At each corner of a rover a motor lead, 5.5 mm thick, goes down through a steered arm into the leg below. It needs a clamped, dust-tight entry on top of the arm. Four a year.

Datum: the centre of the 14 mm cable hole in the arm's top face, 115 mm from the steering axis. The same four M5 screws that hold the leg pass through your part, at ±12 mm across the arm and ±7.5 mm along it. The leg's threads start 16 mm below the datum and are 13.5 mm deep. The seal is a bought M10 × 1 cable gland with a 7 mm thread and a body 14.5 mm across.

The arm is 44 mm wide and ends 20.7 mm beyond the datum. It swings 95° each way past a fixed corner at 97 mm radius, under a beam 87 mm up.

The gland needs a thread in metal, but the arm has only a plain 14 mm hole. A small block under the leg's own screws supplies one without extra fasteners.

I make it 22 mm high: an M5 × 50 screw then passes the block and the 16 mm beneath, and has 12 mm left for the leg's thread. The plan is 38 × 27.4 mm with rounded corners. That surrounds the four screw holes and stays 101 mm from the steering axis, outside the fixed corner.

The top 7 mm takes the gland's M10 × 1 thread. Below it the bore opens to 14 mm to match the arm, so the lead does not rub on a step. It is 6061, milled from plate and drilled, with nothing else to it.

The part in FreeCAD (millimetres):

```python
"""Cable block."""

import FreeCAD as App
import Part
from FreeCAD import Vector

CLEAR = {3: 3.4, 4: 4.5, 5: 5.5, 6: 6.6, 8: 9}
GLAND_M = 10
GLAND_THREAD = 7
LEG_T = 25.4
LEG_POST = 36
LEG_BORE = 14
CABLE_BLOCK_H = 22

LEG_SCREWS = [Vector(x, y, 0) for x in (-12, 12) for y in (-7.5, 7.5)]

length = LEG_POST + 2
width = LEG_T + 2
block = Part.makeBox(length, width, CABLE_BLOCK_H, Vector(-length / 2, -width / 2, 0))
corners = [e for e in block.Edges if abs(e.CenterOfMass.z - CABLE_BLOCK_H / 2) < 1e-6]
block = block.makeFillet(3, corners)

holes = [Part.makeCylinder(CLEAR[5] / 2, CABLE_BLOCK_H, p) for p in LEG_SCREWS]
holes.append(Part.makeCylinder(GLAND_M / 2, CABLE_BLOCK_H))
holes.append(Part.makeCylinder(LEG_BORE / 2, CABLE_BLOCK_H - GLAND_THREAD))

part = block
for hole in holes:
    part = part.cut(hole)

result = part.removeSplitter()
Part.show(result)
```
